Holds the fixed end of a rod bellows and seals it to a valve's bonnet.

- Datum: the sealing face, which lies on the floor of a bonnet recess 40 mm across and 4 mm deep. A 30 × 2 O-ring sits in a groove of that floor, 31 to 36.4 mm across; the opening inside it is 29 mm.
- The valve body closes the recess from behind. From there a 33 mm bore runs on to 60 mm from the datum.
- The bellows, 27 mm outside, slides within. It can sag 0.5 mm before it rests on its rod.
- An end ring of 28.96 mm diameter carries the bellows; its rear face is 57 mm from the datum.
- Air must pass outside this part to a side hole 43 mm from the datum.
- Vacuum inside, 1 bar outside. 800 a year.

The end ring's rear face lies 57 mm behind the seal, so the flange grows into a tube that reaches it. Turned in one piece from 316L, it has no joint between seal face and end ring, where the only weld is made.

The flange is 4 mm thick and fills the recess, so the body clamps it without screws. At 39.8 mm it drops into the recess freely. Its face is finished to Ra 0.8 for the O-ring.

The 29 mm bore fits the end ring and matches the opening in the bonnet. It leaves 1 mm round the bellows, twice the possible sag, so the folds never rub on the vacuum side. Outside, 32 mm leaves a 1.5 mm wall and a 0.5 mm gap in the body's bore, through which the air reaches the side hole.

The model, in OpenSCAD:

```openscad
// Bellows flange.

$fn = 96;

PASS_D = 29;
BELLOWS_X = -63;
FOLD_PITCH = 1.4;
FOLDS = 80;
FLANGE_D = 40;
FLANGE_T = 4;
TUBE_D = 32;
END_RING_L = 4;
BELLOWS_L = FOLDS * FOLD_PITCH;
END_RING_X = BELLOWS_X + BELLOWS_L;
FLANGE_L = FLANGE_T + END_RING_X + END_RING_L;
eps = 0.01;

module flange() {
    difference() {
        union() {
            cylinder(r = FLANGE_D / 2 - 0.1, h = FLANGE_T);
            cylinder(d = TUBE_D, h = FLANGE_L);
        }
        // the folds lean on the rod, on the air side, before they can reach this wall
        translate([0, 0, -eps])
            cylinder(d = PASS_D, h = FLANGE_L + 2 * eps);
    }
}

flange();
```
